A small toy's gear rods run across a flat 2 mm plate, and each rod needs a bearing at both edges of it. One bracket has to serve every place.

Datum: the plate's surface, midway between the bracket's two screws.
- Two M2 screws, 5 mm apart, 1.98 mm at most over the thread, with 4 mm heads.
- Rod: 2 mm, nickel plated, parallel to the plate and square to the line of screws. Its axis is 4.5 mm above the plate in some places and 7.5 mm in others.
- Gear hubs run against the bracket's outer face, 3.4 mm from the screw line.
- The rods' gears mesh, so the bracket may shift on its screws by no more than 0.1 mm either way.
- Load: about 5 N at 16 rpm, under 1 N at 540 rpm, and 36 N standing still if an arm is held.
- Dry classroom, no oil.
- 400,000 a year.

At 400,000 a year this is a progressive-die part: 0.61 mm DC01 with one square bend and zinc plating. Both axis heights go into the same flange, as 2.1 mm holes at 4.5 and 7.5 mm, so one shape fits every place.

The screw holes are 2.05 mm. On a 1.98 mm screw they act almost as dowels, where a normal clearance hole would let the axis wander.

Only 0.9 mm of metal stands between the two shaft holes, so the outer one is punched at a second station. The flange tapers to a 2.4 mm round tip about that hole, which leaves 1.35 mm of wall.

The bend's inside radius is 0.4 mm, which keeps it clear of the 4 mm screw heads. The rod runs straight in the steel: 36 N on 2 × 0.61 mm is 30 MPa at rest, and the running loads are far lower.

CAD program (build123d, mm):

```python
"""Shaft bracket. Its underside lies on the plate at z = 0, and x runs from the foot's inner edge toward the flange: the datum midway between the screws is at x = 2.5, y = 0."""

import math
from build123d import *

LEFT, RIGHT = SIDES = (-1, 1)
pitch = 5
hole_d = 2.2  # only the default in pair(): no hole in this bracket has this size
close_hole_d = 2.05  # in plate and shaft brackets, on screws of 1.98 at most: they locate each axis like dowels
sheet = 0.61
corner_r = 1
bracket_w = 10
bracket_toe, bracket_reach = 2.5, 3.4  # from the screws to the inner edge and to the flange's outer face
bracket_r = 0.4
bracket_shoulder, bracket_tip_r = 2, 2.4
inner_hole, outer_hole = 4.5, 7.5
bearing_d = 2.1  # the plated rods run straight in the plated holes, at under 0.05 MPa m/s while it climbs
strip_w = 10


def tan(angle):
    return math.tan(math.radians(angle))


def k_factor(radius, t):
    return 0.38 if radius <= t else 0.43 if radius <= 3 * t else 0.5


def allowance(angle, radius, t):
    return math.radians(abs(angle)) * (radius + k_factor(radius, t) * t)


def along(bends, t, x):
    """The place on a bent piece's underside that lies x along its blank."""
    place, done = Location(), 0
    for middle, angle, radius in bends:
        arc = allowance(angle, radius, t)
        start = middle - arc / 2
        if x > start:
            pivot = t + radius if angle > 0 else -radius
            place *= Pos(start - done, 0, pivot) * Rot(Y=-angle * min((x - start) / arc, 1)) * Pos(Z=-pivot)
            done = min(x, start + arc)
    return place * Pos(X=x - done)


def both_sides(edge):
    return [(x, -y, r) for x, y, r in edge if y] + edge[::-1]


def blank(corners, holes):
    """The flat blank from its corners (x, y, radius) and its holes (x, y, d)."""
    with BuildSketch(mode=Mode.PRIVATE) as flat:
        Polygon([(x, y) for x, y, _ in corners], align=None)
        for x, y, r in corners:
            if r:
                fillet(flat.vertices().sort_by_distance((x, y, 0))[0], r)
        for x, y, d in holes:
            with Locations((x, y)):
                Circle(d / 2, mode=Mode.SUBTRACT)
    return flat.sketch.face()


def fold(flat, bends, t):
    """Sketched bends: each flat stretch of the blank is extruded, and its end is revolved into the next."""
    solids, start = [], 0
    for middle, angle, radius in [*bends, (flat.bounding_box().max.X, 0, 0)]:
        arc = allowance(angle, radius, t)
        end = middle - arc / 2
        stretch = flat.intersect(Solid.make_box(end - start, 4 * strip_w, 2, Plane((start, -2 * strip_w, -1)))).faces()[0]
        leg, place = Solid.extrude(stretch, (0, 0, t)), along(bends, t, start) * Pos(X=-start)
        solids.append(place * leg)
        if angle:
            axis = Axis((end, 0, t + radius if angle > 0 else -radius), (0, -angle, 0))
            solids += [place * Solid.revolve(face, abs(angle), axis) for face in leg.faces().filter_by(Plane.YZ).group_by(Axis.X)[-1]]
        start = end + arc
    return solids


def pair(x, d=hole_d):
    return [(x, side * pitch / 2, d) for side in SIDES]


def pointed(width, shoulder, length, tip_r):
    """The last two corners of an edge that tapers from its shoulder to a round tip."""
    run, half = length - tip_r - shoulder, width / 2
    slope = math.degrees(math.atan2(half, run) - math.asin(tip_r / math.hypot(half, run)))
    return [(shoulder, half, corner_r), (shoulder + half / tan(slope), 0, tip_r)]


bracket_bend = bracket_toe + bracket_reach - bracket_r - sheet  # where the bend starts
bracket_rise = bracket_bend + allowance(90, bracket_r, sheet) - bracket_r - sheet  # a height on the flange lies so much further along the blank
bracket_bends = [(bracket_bend + allowance(90, bracket_r, sheet) / 2, 90, bracket_r)]
bracket_edge = both_sides([(0, bracket_w / 2, corner_r / 2), *pointed(bracket_w, bracket_rise + bracket_shoulder, bracket_rise + outer_hole + bracket_tip_r, bracket_tip_r)])
bracket_holes = [*pair(bracket_toe, close_hole_d), *[(bracket_rise + h, 0, bearing_d) for h in (inner_hole, outer_hole)]]

with BuildPart() as bracket:
    add(fold(blank(bracket_edge, bracket_holes), bracket_bends, sheet))

result = bracket.part
```
